Each wheel of the pool robot needs an outer cover that hides the axle screw and looks like a sports-car wheel. The repair counter must be able to prise it off and press it back on, again and again. Pool walls rub against it, and it dries in full sun.

Datum: the end face of the wheel's rim, on the axle, outward positive. The rim there is 141 mm inside and 145.8 mm outside. The tyre leaves a recess at least 147 mm across and 3.4 mm deep. The wheel's web has its back face at -33.6 and four slots, each 9 x 4.4 mm, centred at (±26, ±33.9) with the long side along x. Behind the web, the face of the wheel gear lies at -39.6. The axle screw's head ends at -6. Stay within 6.4 mm outward of the datum, so the robot keeps its width. Quantity: 80,000 a year.

Full sun and a show face point to ASA, and the three-armed relief with its hooks comes out of one mould.

The disc is 146 mm across and 2.5 mm thick, so it lies in the tyre's recess with its edge shielded. The relief rises to 6.4 mm and is hollowed from behind to about 2.7 mm, or 1.8 mm under the small star sunk in its face; solid arms would sink on the show side.

Four hooks, 8.6 mm wide, reach through the slots and catch the web's back face with under 0.1 mm of play, so the cover doesn't rattle. Each barb overlaps the slot's edge by 0.8 mm. Its holding face slopes by about 30 degrees, so a lift at the disc's edge can draw it out; a square barb would have to break. But a plain disc would give a screwdriver no way in: it lies flat on the wheel's rim, overhangs it by only 0.1 mm and has the tyre close all round. So a notch 10 mm wide in its edge at +y, cut 2 mm inward through the full thickness, lets a blade enter. From there a ramp runs 4 mm further under the disc, 1.5 mm high at the notch and falling to nothing, so the lip that the blade lifts thickens from 1 mm to the full 2.5 mm. The hooks are some 37 mm long, and a thin triangular web braces each against snapping at its root. Three of these braces have a foot 5 mm long. At (-26, 33.9) such a foot would hang 1.6 mm over the hollow of an arm and lock the part on the mould's core, so there it is 2.5 mm long and clears the hollow.

Four lugs just inside the rim, 0.2 mm clear, centre the disc, so the hooks only have to hold it.

The part in CadQuery (millimetres):

```python
"""Wheel cover."""

import math
import cadquery as cq

TREAD_IN = 157
HALF_WIDTH = 196
COVER_STAR = ((-11.5, -54), (4.5, -68), (7, -26))      # one arm of the ornament on a wheel cover
COVER_INLAY = ((-8.5, -29), (-2.5, -35), (0, -14))      # and of the smaller one sunk in it
RIM_R, COVER_R, COVER_X = 73.2, 73, 189.6
HOOK_Z = TREAD_IN - 1.1 - COVER_X
HOOK_U = 26
HOOK_V = 36
Z = cq.Vector(0, 0, 1)
SIDES = (1, -1)


def slope(degrees):
    return math.tan(math.radians(degrees))


def rect(w, h, at=(0, 0)):
    return [(at[0] + i * w / 2, at[1] + j * h / 2) for i, j in ((1, -1), (1, 1), (-1, 1), (-1, -1))]


def inset(points, by):
    """The same counterclockwise outline, smaller by so much all round."""
    p = [cq.Vector(x, y, 0) for x, y in points]
    moved = []
    for k, corner in enumerate(p):
        a = (corner - p[k - 1]).normalized()
        b = (p[(k + 1) % len(p)] - corner).normalized()
        moved.append(corner + Z.cross(a + b) * (by / (1 + a.dot(b))))
    return [(q.x, q.y) for q in moved]


def drafted(points, root, tip, draft):
    """An outline drawn from root to tip along z; it narrows toward the tip by its draft."""
    return (
        cq.Workplane("XY", origin=(0, 0, root))
        .polyline(points).close()
        .workplane(offset=tip - root)
        .polyline(inset(points, abs(tip - root) * slope(draft))).close()
        .loft(ruled=True)
    )


def flank(points, start, end):
    """An outline in (y, z) drawn along x."""
    return cq.Workplane("YZ", origin=(start, 0, 0)).polyline(points).close().extrude(end - start)


def star(arm):
    """Three arms, each turned 120 degrees from the last."""
    points = []
    for turn in (0, 120, 240):
        c, s = math.cos(math.radians(turn)), math.sin(math.radians(turn))
        points += [(u * c - v * s, u * s + v * c) for u, v in arm]
    return points


high = HALF_WIDTH - COVER_X
cover = (
    cq.Workplane("XZ")
    .polyline([(0, 0), (COVER_R, 0), (COVER_R - 0.1, 2.5), (0, 2.5)]).close()
    .revolve(360, (0, 0, 0), (0, 1, 0))
    .edges(">Z").fillet(1.2)
    .union(drafted(star(COVER_STAR), 2.5, high, 35), clean=False)
    .cut(drafted(inset(star(COVER_STAR), 1.3), 0, high - 2.7, 35), clean=False)
    .cut(drafted(inset(star(COVER_INLAY), 0.5), high - 0.9, high + 0.5, -45), clean=False)
)

# Braced snap hooks, ramped so that the cover can be prised off, and centring lugs
for s in SIDES:
    for t in SIDES:
        hook = [(HOOK_V, 0), (HOOK_V - 0.3, HOOK_Z + 0.25), (HOOK_V + 0.9, HOOK_Z - 0.45), (HOOK_V + 0.9, HOOK_Z - 0.9), (HOOK_V - 0.9, HOOK_Z - 3.5), (HOOK_V - 1.9, HOOK_Z - 3.5), (HOOK_V - 2.3, 0)]
        foot = 2.5 if (s, t) == (-1, 1) else 5      # the short one keeps clear of the hollow behind an arm
        brace = [(HOOK_V - 1.5, 0), (HOOK_V - 1.5 - foot, 0), (HOOK_V - 1.5, HOOK_Z + 2)]
        for profile, width in ((hook, 8.6), (brace, 1.6)):
            piece = flank([(t * v, z) for v, z in profile], s * HOOK_U - 6, s * HOOK_U + 6).intersect(
                drafted(rect(width, 200, (s * HOOK_U, 0)), 0, -40, 0.6), clean=False
            )
            cover = cover.union(piece, clean=False)

lug = drafted(rect(5, 1.6, (RIM_R - 5.4, 0)), 0, -4, 2)
for k in range(4):
    cover = cover.union(lug.rotate((0, 0, 0), (0, 0, 1), 45 + 90 * k), clean=False)

# A notch in the edge, ramped under the disc, lets a screwdriver in
notch = [(COVER_R - 6, 0), (COVER_R - 2, 1.5), (COVER_R - 1.9, 3), (COVER_R + 1, 3), (COVER_R + 1, 0)]
cover = cover.cut(
    flank(notch, -6, 6).intersect(drafted(rect(10, 20, (0, COVER_R)), 0, 3, 2), clean=False),
    clean=False,
)

result = cover
```
